Cleaned furnace exhaust leaves a vacuum trap through this outlet at the centre of the lid, and a pump line clamps onto it. Heights are from the lid's top face.

- Upper end: KF40 to ISO 2861, with a 55 mm flange, 41.2 mm recess and 15° clamping back.
- Lower end: stands in a 43 mm seat whose floor is 1 mm below the lid's face. A collar 1.5 mm high surrounds the seat. The passage through the lid is 38 mm.
- The clamp is fitted by hand and needs 25 mm of free neck under the flange.
- A service valve stands beside it, its nearest face 49 mm from the outlet's axis. The outlet should stay lower than the top of the valve's plug, at 106 mm.
- 1 bar outside and 1e-6 mbar inside; leak below 1e-8 mbar·l/s; 150 °C bake.
- Traces of ammonia and hydrogen chloride, as dry gas at about 1 mbar.
- 200 needed each year.

The standard fixes the upper end: a 55 mm flange with a 3 mm rim, a back sloping at 15° and a recess 41.2 mm across and 2.5 mm deep. What remains to choose is the neck.

Its bore is 38 mm, the same as the lid's passage, so the gas meets no step. Its outside is 42.7 mm, which drops into the 43 mm seat with 0.15 mm a side and stands square for welding. The 2.35 mm wall hardly feels the vacuum: 0.1 × 21.35 / 2.35 = 0.9 MPa.

The length is 37.5 mm. The flange's back runs out 4.65 mm below the sealing face and the seat with its collar hides 2.5 mm, so about 30 mm of straight neck is left for the clamp and the fingers that close it.

Every surface is round about one axis, so the part is turned. It is 304, which welds to the lid without a change of metal and stands the thin, dry gas.

The part in OpenSCAD (millimetres):

```openscad
// KF40 stub. z = 0 is the sealing face, 36.5 mm above the lid's top face; the neck runs down from it.

$fn = 96;

KF_D = 55;
KF_RIM = 3;
KF_BACK = 15;
KF_RECESS_D = 41.2;
KF_RECESS = 2.5;
STUB_D = 42.7;
STUB_BORE = 38;
STUB_L = 37.5;
KF_ROOT = KF_RIM + (KF_D - STUB_D) / 2 * tan(KF_BACK);
length = STUB_L;
eps = 0.01;

module stub() {
    difference() {
        rotate_extrude()
            polygon([
                [0, 0],
                [0, -length],
                [STUB_D / 2, -length],
                [STUB_D / 2, -KF_ROOT],
                [KF_D / 2, -KF_RIM],
                [KF_D / 2, 0]
            ]);
        translate([0, 0, -length - eps])
            cylinder(d = STUB_BORE, h = length + 2 * eps);
        translate([0, 0, -KF_RECESS])
            cylinder(d = KF_RECESS_D, h = KF_RECESS + eps);
    }
}

stub();
```
